Foam floats on an underwater vehicle are lashed down with cable ties, and this part is what each tie holds on to. It spans two parallel rods, 175 mm apart; the middle between them is the datum. Clamps on the rods have flat undersides, each with an M4 screw coming up 74.5 mm from the middle. One tie, 4.4 mm wide, goes round the part with its two runs 17 mm apart. At half of the stations the loop is centred 14 mm to one side of the middle, at the others 40 mm to the other side. The float pulls up with 40 N at rest, and with up to 120 N in a heave. All of it is in sea water, and 40 are needed a year.

The part goes under the clamps, so the float's lift presses it against them and does not pull on the M4 screws.

A flat strip does the job: 175 × 20 × 4 mm, laser-cut from 6061-T6 and anodised. The corners are rounded. Two 4.5 mm holes take the screws.

For the tie there are four 7 mm holes in two pairs, each pair 22.2 mm apart. One pair suits each station, so a single part serves all of them. The loop is caught in its holes and cannot wander along the strip.

The worst section is at the hole nearest the middle, where 13 mm of width are left. With the loop at 14 mm and the screws as supports, the far screw takes 120 × 60.5 / 149 = 49 N. That bends the hole's section with 49 × 77.4 = 3,800 N mm, or 109 MPa, less than half of what the alloy yields at.

CAD program (OpenSCAD, mm):

```openscad
// Rack strap. Screwed under the clamps on two tie rods; the float is lashed to it.
// The middle between the rods is at y = -17.5; z is up, from the strap's underside.

$fn = 96;

CLEAR_4 = 4.5;
OUTER_ROD_Y = 278;
INNER_ROD_Y = 103;
SLAB = [464, 220];
SLAB_Y = 173;
FLOAT_CAP = [440, 150];
CLAMP_SCREW = 13;
TIE_Y = [SLAB[1] / 2 - FLOAT_CAP[1], 14];
TIE_GRIP = 17;
TIE_HOLE = 7;
TIE_SHIFT = 2.6;
STRAP = [20, OUTER_ROD_Y - INNER_ROD_Y];
STRAP_T = 4;
STRAP_R = 4;
STRAP_Y = SLAB_Y - (OUTER_ROD_Y + INNER_ROD_Y) / 2;

OUTER_TIE_HOLES = [for (y = TIE_Y) [0, y - TIE_SHIFT]];
INNER_TIE_HOLES = [for (y = TIE_Y) [0, y + TIE_GRIP + TIE_SHIFT]];
STRAP_SCREWS = [for (end = [-1, 1]) [0, STRAP_Y + end * (STRAP[1] / 2 - CLAMP_SCREW)]];

module holes(d, places) {
    for (place = places)
        translate(place) circle(d = d);
}

module strap() {
    linear_extrude(STRAP_T)
        difference() {
            translate([0, STRAP_Y])
                offset(r = STRAP_R) offset(delta = -STRAP_R)
                    square(STRAP, center = true);
            holes(TIE_HOLE, concat(OUTER_TIE_HOLES, INNER_TIE_HOLES));
            holes(CLEAR_4, STRAP_SCREWS);
        }
}

strap();
```
